Design the lower end of a robot's spring balancer. It takes the thrust of two nested springs and guides the rod that passes through it.

Datum: the open end of the can, a steel tube of 158.75 mm outside and 4.76 mm wall.

- Both springs must seat 12 mm inside the datum. The outer one is 145 mm outside and 113 mm inside; the inner one is 100 mm outside and 76 mm inside. They must not touch each other. A plastic sleeve on the rod, 73 mm outside, keeps the inner one straight.
- Thrust of the two together: up to 9.3 kN, varying with each swing.
- The rod, 60.3 mm in diameter, slides 127 mm through the centre.
- It runs in a bronze ring 71.95 mm outside and 14 mm long. The ring wears and must be replaceable from outside without opening the can.
- Outside the datum, 60 mm of length is free.
- Spatter and dust are about. 400 a year.

Everything here is concentric, so the foot is one turned piece of S355, welded to the can once the springs are pressed in.

A 149 mm spigot, 12 mm long, centres it in the tube, and a 158 mm flange takes the weld. The spigot's inner face is the seat for both springs. From it rises a thin rim, 8 mm high, 111 mm outside and 102 mm inside. It fits within the outer spring's 113 mm and round the inner spring's 100 mm, so a single rim centres both and keeps their ends apart. Farther in, the can and the rod's sleeve do that.

The rod passes a 64 mm hole with nearly 2 mm to spare all round, so the only metal it can touch is bronze. The guide ring sits in a 72 mm bore that opens outward, against the shoulder left by the 64 mm hole. Behind it is a groove of 75 × 2.65 mm. A standard 72 mm circlip would fit the groove but not the room round the rod: its lugs are up to 7.8 mm deep, and between rod and bore there are only (72 − 60.3) / 2 = 5.8 mm. So the groove takes a spiral retaining ring without lugs, 2.5 mm thick and at most 5.5 mm wide. Taking that out frees the bronze ring, and the springs stay shut in.

A flange of 12 mm would hold both rings, but nothing would keep spatter and dust on the rod from being drawn into the bronze. So the flange is 20 mm thick, and its outer 8 mm are bored to 74 mm for a steel-cased rod wiper of 60 × 74 × 8 mm, pressed in last. That takes 20 of the 60 mm that are free outside the datum. Both rings pass through that bore once the wiper is out; levering it out spoils it, so a new one goes in with each new bronze ring.

The part in CadQuery (millimetres):

```python
"""Can foot. The datum, the can's open end, lies at z = 632; +Z points out of the can."""

import cadquery as cq

BREAK = 0.5

# (diameter, z) corners, with the edges broken
OUTSIDE = [
    (111 - 2 * BREAK, 612), (111, 612 + BREAK), (111, 620),
    (149 - 2 * BREAK, 620), (149, 620 + BREAK), (149, 632),
    (158 - 2 * BREAK, 632), (158, 632 + BREAK), (158, 652 - BREAK), (158 - 2 * BREAK, 652),
]
# The outermost bore takes a rod wiper 60 x 74 x 8, pressed in.
BORE = [
    (102 + 2 * BREAK, 612), (102, 612 + BREAK), (102, 620),
    (64 + 2 * BREAK, 620), (64, 620 + BREAK), (64, 624 - BREAK), (64 + 2 * BREAK, 624),
    (72, 624), (72, 638),
    (75, 638), (75, 640.65),
    (72, 640.65), (72, 644 - BREAK), (72 + 2 * BREAK, 644),
    (74, 644), (74, 652 - BREAK), (74 + 2 * BREAK, 652),
]

result = (
    cq.Workplane("XZ")
    .polyline([(d / 2, z) for d, z in OUTSIDE + BORE[::-1]])
    .close()
    .revolve(360, (0, 0, 0), (0, 1, 0))
)
```
